We need the finger piece for a robot's main switch, on its underside. Datum: the outer face of the floor, z up into the robot, on the middle of the window; y is the sliding direction.

The window is 20 mm wide and 36 mm long in y. Its collar ends at z 4; above that, a box gives 23.8 × 37.8 mm of room. The switch's body starts at z 6.5. Its lever, 3 mm wide and 4 mm long in y, hangs down to z 2.5 and moves 2 mm each way with about 4 N. The switch's own stops must end the travel.

The piece must not fall out toward the glass, which is 13 mm away. It should be easy to find with a wet finger. Dirty water reaches it. 30,000 a year.

It should fill the window, grip the lever and never jam before the switch's own stops. ABS, injection moulded, can do that in one piece, with wings that run well clear of the collar.

The cap is 19.2 × 31.4 mm. With 2 mm of travel each way it still clears the window's ends by about 0.3 mm, so the switch stops it first. Its face lies 1.5 mm inside the floor. A ridge 9 mm wide stands 2.7 mm off that face and so 1.2 mm out of the floor, where a finger finds it.

Wings 23 mm wide run 0.4 mm above the collar. They overlap it by 1.5 mm a side and keep the piece from falling out. A gap of 0.1 mm would be too little: if the floor moulding and the switch are each 0.1 mm off in height, the wings would press on the collar and could hold the lever short of its stops. With 0.4 mm, 0.2 mm is still free then. Being 1.4 mm thick, the wings end at z 5.8, 0.7 mm short of the switch's body.

Behind the ridge, a socket takes 3.8 mm of the lever with 0.08 mm of interference and a chamfered mouth. It ends 0.2 mm short of the switch's body. Pockets beside the socket keep the plastic under the ridge from becoming a thick lump.

CAD program (FreeCAD, mm):

```python
"""Slider. The main switch's cap; a socket behind its ridge is pressed on the switch's lever.

z stands off the glass, so the floor's outer face lies at z 13; the piece is drawn at the middle of its travel.
"""

import math

import FreeCAD as App
import Part
from FreeCAD import Vector

DRAFT = 1  # outer walls
RIB_DRAFT = 0.6  # ribs, bosses and bores
PRESS = 0.08  # interference of the socket on the switch's lever
SWITCH_COLLAR_Z = 17
SLIDER, SLIDER_Z, SLIDER_RIDGE = (19.2, 31.4), 14.5, (9, 2.7)
SLIDER_WING, SLIDER_WING_Z = (23, 22, 1.4), SWITCH_COLLAR_Z + 0.4  # clear of the collar, however floor and switch scatter in height
SWITCH_BOARD_Z = 27.5  # its parts hang down from here
MAIN_SWITCH_H = 8  # body height, along the lever
MAIN_SWITCH_LEVER = 4  # how far the lever stands out
MAIN_SWITCH_LEVER_X = 4  # lever size along the travel
MAIN_SWITCH_LEVER_Y = 3  # lever size across


def paired(*places):
    """Places with their mirror images across the centre line."""
    return [(side * x, y) for x, y, *_ in places for side in ((1, -1) if x else (1,))]


def oblong(at, width, length, radius, z):
    x, y = at
    dx, dy = width / 2 - radius, length / 2 - radius
    corners = [Vector(x + dx, y + dy, z), Vector(x - dx, y + dy, z), Vector(x - dx, y - dy, z), Vector(x + dx, y - dy, z)]
    if not radius:
        return Part.makePolygon(corners + corners[:1])
    arcs = [Part.makeCircle(radius, c, Vector(0, 0, 1), 90 * i, 90 * i + 90) for i, c in enumerate(corners)]
    edges = []
    for i, arc in enumerate(arcs):
        following = arcs[(i + 1) % 4]
        edges += [arc, Part.makeLine(arc.Vertexes[-1].Point, following.Vertexes[0].Point)]
    return Part.Wire(edges)


def tapered(at, width, length, radius, z0, z1, draft=RIB_DRAFT, edge_r=0):
    """The oblong at z0, narrowing toward z1, where its edge may be rounded."""
    inset = abs(z1 - z0) * math.tan(math.radians(draft))
    end_radius = radius - inset if radius else 0
    start = oblong(at, width, length, radius, z0)
    end = oblong(at, width - 2 * inset, length - 2 * inset, end_radius, z1)
    solid = Part.makeLoft([start, end], True, True)
    if edge_r:
        solid = solid.makeFillet(edge_r, [e for e in solid.Edges if abs(e.CenterOfMass.z - z1) < 1e-3])
    return solid


def slab(at, width, length, radius, z0, z1):
    return Part.Face(oblong(at, width, length, radius, z0)).extrude(Vector(0, 0, z1 - z0))


(ridge_w, ridge_h), (wing_w, wing_l, wing_t) = SLIDER_RIDGE, SLIDER_WING
top, lever_z = SWITCH_BOARD_Z - MAIN_SWITCH_H - 0.2, SWITCH_BOARD_Z - MAIN_SWITCH_H - MAIN_SWITCH_LEVER

slider = tapered((0, 0), *SLIDER, 2, SLIDER_WING_Z, SLIDER_Z, DRAFT)
slider = slider.fuse(slab((0, 0), wing_w, wing_l, 1, SLIDER_WING_Z, SLIDER_WING_Z + wing_t))
slider = slider.fuse(tapered((0, 0), SLIDER[0] - 0.4, ridge_w, 1.5, SLIDER_Z, SLIDER_Z - ridge_h, 12, 0.8)).removeSplitter()
slider = slider.cut(tapered((0, 0), SLIDER[0] - 3, SLIDER[1] - 3, 0.5, SLIDER_WING_Z + wing_t, SLIDER_Z + 1.5))
slider = slider.fuse(tapered((0, 0), SLIDER[0] - 2, MAIN_SWITCH_LEVER_X + 2.6, 0, SLIDER_Z + 1.5, top)).removeSplitter()
slider = slider.cut(slab((0, 0), MAIN_SWITCH_LEVER_Y - PRESS, MAIN_SWITCH_LEVER_X - PRESS, 0, lever_z, top))
slider = slider.cut(tapered((0, 0), MAIN_SWITCH_LEVER_Y + 0.8, MAIN_SWITCH_LEVER_X + 0.8, 0, top, top - 0.6, 45))  # lead-in
slider = slider.cut(slab((0, 0), MAIN_SWITCH_LEVER_Y - 1, MAIN_SWITCH_LEVER_X - 1, 0, SLIDER_Z - 1, top))
for at in paired((5, 0)):
    slider = slider.cut(tapered(at, 4.4, MAIN_SWITCH_LEVER_X, 0, top, SLIDER_Z - 1))

result = slider.removeSplitter()
Part.show(result)
```
